Under each sprung stem of a vacuum gripper hangs a suction cup. This part joins cup and stem, and brings the vacuum in from the side. The stem is solid at its lower end.

- Above: the stem's male M6 thread, 8 mm long with its 2 mm relief.
- Below, on the same axis: the cup's male M5 nipple, 5 mm long.
- At the side: a push-in tube fitting with a male M5 thread, 4 mm long, and a 10 mm hexagon.
- Vacuum 0.8 bar; pull 64 N.
- Cups wear and are changed on site, so a spanner must be able to hold it.
- Gripper count: 100 a year, two of these in each.

It is a small round part with three threads, so I turn it from C360 brass, which cuts and taps cleanly, and nickel-plate it. It is 15 mm across and 43 mm long, narrowing to 13.5 mm toward the cup.

The air path is two drilled holes: one up from the cup, one in from the side, 17 mm below the top. Both are 4.2 mm, the core size of their M5 threads. The stem's M6 hole is blind and ends about 2 mm above the air path, so that thread needs no sealing.

Two flats, 13 mm apart and 16 mm high, are meant for a spanner. A third, at right angles to them and at the same level, gives the tube fitting a flat seat, about 7.5 mm wide. The spanner can't share that one: the fitting's 10 mm hexagon leaves at most 3 mm of the flat free above and below it, and the jaws of an ordinary 13 mm spanner are some 5 mm thick or more. With its own flats at the sides, the spanner goes on from the side opposite the fitting, and its jaws pass the hexagon, which is 11.5 mm across its corners. A shallow groove runs round the top.

The model, in build123d:

```python
"""Cup holder."""

import math
from build123d import *

LEAD = -0.5
EDGE = -1
PITCH = {3: 0.5, 4: 0.7, 5: 0.8, 6: 1, 8: 1.25}
STEM_THREAD = 8
HOLDER_D = 15
HOLDER_L = 43
HOLDER_PORT = 17


def outline(corners):
    """The face within corners (x, y), (x, y, radius) or (x, y, -chamfer)."""
    points, turns = [Vector(c[:2]) for c in corners], []
    for k, (p, corner) in enumerate(zip(points, corners)):
        back, on = (points[k - 1] - p).normalized(), (points[(k + 1) % len(points)] - p).normalized()
        size, half = (*corner, 0)[2], math.radians(back.get_angle(on)) / 2
        run = size / math.tan(half) if size > 0 else -size
        turns.append((p + back * run, size > 0 and p + (back + on).normalized() * (size / math.sin(half) - size), p + on * run))
    edges = []
    for (start, middle, end), (after, _, _) in zip(turns, turns[1:] + turns[:1]):
        if (end - start).length > 1e-6:
            edges.append(Edge.make_three_point_arc(start, middle, end) if middle else Edge.make_line(start, end))
        if (after - end).length > 1e-6:
            edges.append(Edge.make_line(end, after))
    face = Face(Wire(edges))
    return face if face.normal_at().Z > 0 else -face


def Profile(*corners, mode=Mode.ADD):
    """A closed outline in the sketch, through the same kinds of corner."""
    return BaseSketchObject(outline(corners), mode=mode)


def Bore(*steps, lead=0, point=False, above=0, mode=Mode.SUBTRACT):
    """A hole down from the work face, in steps of (diameter, depth reached), with a lead-in chamfer or the point of its drill."""
    corners, top = [(0, above)], above
    for d, depth in steps:
        corners += [(d / 2, top), (d / 2, -depth)]
        top = -depth
    if lead:
        corners[1:2] = [(steps[0][0] / 2 - lead, 0), (steps[0][0] / 2, lead)]
    corners.append((0, top - point * steps[-1][0] / 2 / math.tan(math.radians(59))))
    return BasePartObject(Solid.revolve(outline(corners).rotate(Axis.X, 90), 360, Axis.Z), mode=mode)


def Tapped(d, depth):
    """A blind thread, drilled two pitches deeper."""
    return Bore((d, depth), (d - PITCH[d], depth + 2 * PITCH[d]), point=True)


def top(z, points):
    """Places on a face that looks up."""
    return [Pos(*p, z) for p in points]


def under(z, points):
    """Places on a face that looks down."""
    return [Pos(*p, z) * Rot(180, 0, 0) for p in points]


ORIGIN = [(0, 0)]
HOLDER_INLET = Pos(-6.5, 0, -HOLDER_PORT) * Rot(0, -90, 0)


def on(body, frames, places=(Pos(),)):
    """Copies on a body (or on one body for each frame): every place in every frame."""
    frames = frames if isinstance(frames, list) else [frames]
    bodies = body if isinstance(body, list) else [body] * len(frames)
    return [(b, frame * place) for b, frame in zip(bodies, frames) for place in places]


r = HOLDER_D / 2
with BuildPart() as holder:
    with BuildSketch(Plane.XZ):
        Profile((0, 0), (r, 0, EDGE), (r, -5), (r - 1, -5), (r - 1, -7), (r, -7), (r, -27), (6.75, -27), (6.75, -HOLDER_L, LEAD), (0, -HOLDER_L))
    revolve(axis=Axis.Z)
    Tapped(6, STEM_THREAD + 1.5)
    with Locations(under(-HOLDER_L, ORIGIN)):
        Bore((5, 7), (4.2, HOLDER_L - HOLDER_PORT + 0.5), point=True)
    with Locations(top(-HOLDER_PORT, [(0, -8.5), (0, 8.5)])):  # flats for a 13 spanner, whose jaws pass the fitting
        Box(HOLDER_D, 4, 16, mode=Mode.SUBTRACT)
    with Locations(top(-HOLDER_PORT, [(-8.5, 0)])):  # flat that seats the fitting
        Box(4, HOLDER_D, 16, mode=Mode.SUBTRACT)
    with Locations(HOLDER_INLET):
        Bore((5, 4.5), (4.2, 6.1), point=True)

result = holder.part
```
